Hose water and mud thrown from the tracks on both sides hit the top of a tracked carrier's electrical box. Its lid closes on a flat rim, 217 mm long in the travel direction, 247 mm wide and 3 mm thick, with a foam gasket on it. Eight threaded standoffs rise 2 mm above the rim and stop the lid; their M4 threads lie at the corners and side middles of a rectangle of 203 x 233 mm about the centre. Cable glands pass below the rim's two edges that run in the travel direction; 2 mm outside those edges they leave 8 mm of height free below the rim's underside. A fitter takes the lid off upward. Output is 200 a year.

The foam does the sealing, but it lasts longer if jets don't strike it directly. So the lid is a shallow channel: a flat top with a skirt folded down on the two sides that face the tracks. The other two sides stay plain, which needs only two bends and no corner welds.

The skirts stand 2 mm clear of the rim, which makes the lid 254 mm wide. Its overall height is 14 mm. As it rests 2 mm above the rim, the skirts end 7.5 mm below the rim's underside, inside the 8 mm that the glands leave free.

The lid is as long as the rim, 217 mm. I use 1.5 mm DC01, laser-cut with eight 4.8 mm holes, which give the M4 screws 0.4 mm of play all round, then folded and painted.

The part in build123d (millimetres):

```python
"""Box lid. Drawn on its back; a skirt hangs toward each track."""

from build123d import *

BOX_L = 180
BOX_W = 210
BOX_T = 1.5
BOX_BEND = 1.5
RIM_W = 20
LID_SKIRT = 14
LID_PLAY = 0.5
OPENING_L, OPENING_W = BOX_L - 2 * BOX_T, BOX_W - 2 * BOX_T
RIM_L, RIM_WIDE = OPENING_L + 2 * RIM_W, OPENING_W + 2 * RIM_W
LID_SCREWS = [(x * (RIM_L / 2 - 7), y * (RIM_WIDE / 2 - 7)) for x in (-1, 0, 1) for y in (-1, 0, 1) if x or y]
LID_HOLE = 4.8


def channel_section(width, height, thickness, radius):
    """A U that stands on z = 0, to be drawn out along x."""
    with BuildSketch(Plane.YZ) as section:
        Rectangle(width, height, align=(Align.CENTER, Align.MIN))
        fillet(section.vertices().group_by(Axis.Y)[0], radius + thickness)
        with Locations((0, thickness)):
            RectangleRounded(width - 2 * thickness, 2 * height, radius, align=(Align.CENTER, Align.MIN), mode=Mode.SUBTRACT)
    return section.sketch


LID_W = RIM_WIDE + 2 * (BOX_BEND + BOX_T + LID_PLAY)

with BuildPart() as lid:
    extrude(channel_section(LID_W, LID_SKIRT, BOX_T, BOX_BEND), RIM_L / 2, both=True)
    with Locations(*LID_SCREWS):
        Hole(LID_HOLE / 2)

result = lid.part
```
